Please design the support under the rear slope of a ball hopper. The slope is a 5 mm sheet that rises at 18° to the rear, so that table tennis balls roll forward off it.

Take the line where the sheet's underside meets the floor plate as the datum. The rear wall's inner face is 135 mm behind it. The floor plate is 5 mm thick, and has a through slot for each support: 16.2 mm long in the direction of the slope, 5.4 mm wide, centred 90 mm behind the datum. The supports stand 116 mm apart, one on each side of a column.

The load is small: all the balls together weigh 0.2 kg. The hall is dry. Each launcher takes two, so we need 600 a year.

The support has to hold an 18° plane over a flat floor, which makes it a wedge. I cut it from 5 mm acrylic sheet by laser, as the whole shape is a flat outline and the sheet stands on edge in the 5.4 mm slot.

The wedge runs to the rear wall at 135 mm, where it is 135 x tan 18° = 43.9 mm high. Its front end stops 12 mm behind the datum, at a height of 3.9 mm, so there is no feather edge to chip.

A tab of 16 x 5 mm drops through the floor's slot. It places the rib without a jig while the cement sets, and ends flush with the underside of the plate. Two newtons of balls ask nothing of the section, so there are no holes or thickened edges.

The part in CadQuery (millimetres):

```python
"""Slope rib, lying on its side: x runs to the rear from the datum, y up from the floor plate's top."""

import math
import cadquery as cq

PANEL = 5
TAB_L = 16
BUCKET_L = 330
REAR_IN = BUCKET_L - PANEL
SLOPE_X = 190
REAR_SLOPE = 18
RIB_TAB = 90


def tan(a):
    return math.tan(math.radians(a))


REAR_RUN = REAR_IN - SLOPE_X


def wedge(run, slope, toe, tab):
    """With a tab for the floor plate."""
    return (
        cq.Workplane("XY")
        .polyline(
            [
                (toe, 0),
                (tab - TAB_L / 2, 0),
                (tab - TAB_L / 2, -PANEL),
                (tab + TAB_L / 2, -PANEL),
                (tab + TAB_L / 2, 0),
                (run, 0),
                (run, run * tan(slope)),
                (toe, toe * tan(slope)),
            ]
        )
        .close()
    )


rib = wedge(REAR_RUN, REAR_SLOPE, 12, RIB_TAB).extrude(PANEL)

result = rib
```
